Design the inner member of a small cross slide that lets a docking head float sideways. Datum: the flat race it stands on, z = 0, and the column's centre.

- Inside: a fixed column 26 mm square with R3 corners, hard-anodised aluminium. The 26 mm is before the coat, which adds 0.025 mm to each face. The part slides ±2 mm along X on it and must stop there by itself.
- Outside: a bronze slide with a window 35 × 35 mm, R4 corners. That slide moves ±2 mm along Y on this part, stops against it, and must not turn.
- A fixed face lies above at z = 14.
- Four spring plungers, 3.9 mm round, reach the column at z = 10 along the X and Y axes. The X pair also shifts ±2 mm along Y, and all four swing ±2°.
- It passes on a twisting moment of 0.5 N·m, which rises to 0.7 N·m at the full 2° of swing, and knocks at the ends of travel.
- Greased for life. Yearly need: 60.

Between the column and the outer window only thin walls are left, about 2.5 mm, and they take the knocks. That settles the material: C45 steel, which also runs well between a hard-anodised column and a bronze slide.

The window is 30 × 26.1 mm. Along X its ends meet the column after 2 mm; along Y the column's coat takes half of the 0.1 mm, and it guides with 0.05 mm of play. Outside the part is 34.95 × 31 mm, so the outer slide is guided along its length and stops after 2 mm the other way. The height is 13.9 mm, which leaves 0.1 mm under the fixed face and makes the guides as tall as the room allows.

Notches 6.2 mm deep from the top let the plungers through. The X pair's are 10 mm wide for its sideways travel; the Y pair only swings, so 6.5 mm is enough. All four guide faces are milled in one set-up, which keeps them square to each other.

CAD program (CadQuery, mm):

```python
"""X slide. Slides along X on the column; its window's ends are the stops."""

import cadquery as cq

FLOAT = 2
RUN_PLAY = 0.05
END_PLAY = 0.1
COATED_PLAY = 0.1
LEAD_IN = 0.5
HOUSING_H = 93
PLATE_T = 5
PEDESTAL_H = 17
WAIST_W = 26
RACE_T = 3
THRUST_T = 1
BALL_D = 5
SLIDE_WALL = 2.5
SLIDE_IN_R = 2.5
X_SLIDE_R = 4.2
JOURNAL_D = 50
NOTCH_H, NOTCH_WIDE, NOTCH_NARROW = 6.2, 10, 6.5
MIDDLE_T = 8
FOOT_Z = HOUSING_H + PLATE_T
RACE_Z = FOOT_Z + PEDESTAL_H
SLIDE_Z = RACE_Z + RACE_T
MIDDLE_Z = SLIDE_Z + BALL_D + THRUST_T
BLOCK_Z = MIDDLE_Z + MIDDLE_T
SLIDE_H = BLOCK_Z - END_PLAY - SLIDE_Z
X_SLIDE_L = WAIST_W + 2 * FLOAT + 2 * SLIDE_WALL
X_SLIDE_W = WAIST_W + 2 * SLIDE_WALL

body = (
    cq.Workplane("XY")
    .rect(X_SLIDE_L - RUN_PLAY, X_SLIDE_W)
    .extrude(SLIDE_H)
    .edges("|Z")
    .fillet(X_SLIDE_R)
    .faces(">Z")
    .chamfer(LEAD_IN)
)
window = (
    cq.Workplane("XY")
    .rect(WAIST_W + 2 * FLOAT, WAIST_W + COATED_PLAY)
    .extrude(SLIDE_H)
    .edges("|Z")
    .fillet(SLIDE_IN_R)
)
notch_plane = cq.Workplane("XY", origin=(0, 0, SLIDE_H))
wide_notch = notch_plane.rect(JOURNAL_D, NOTCH_WIDE).extrude(-NOTCH_H)
narrow_notch = notch_plane.rect(NOTCH_NARROW, JOURNAL_D).extrude(-NOTCH_H)

result = body.cut(window).cut(wide_notch).cut(narrow_notch)
```
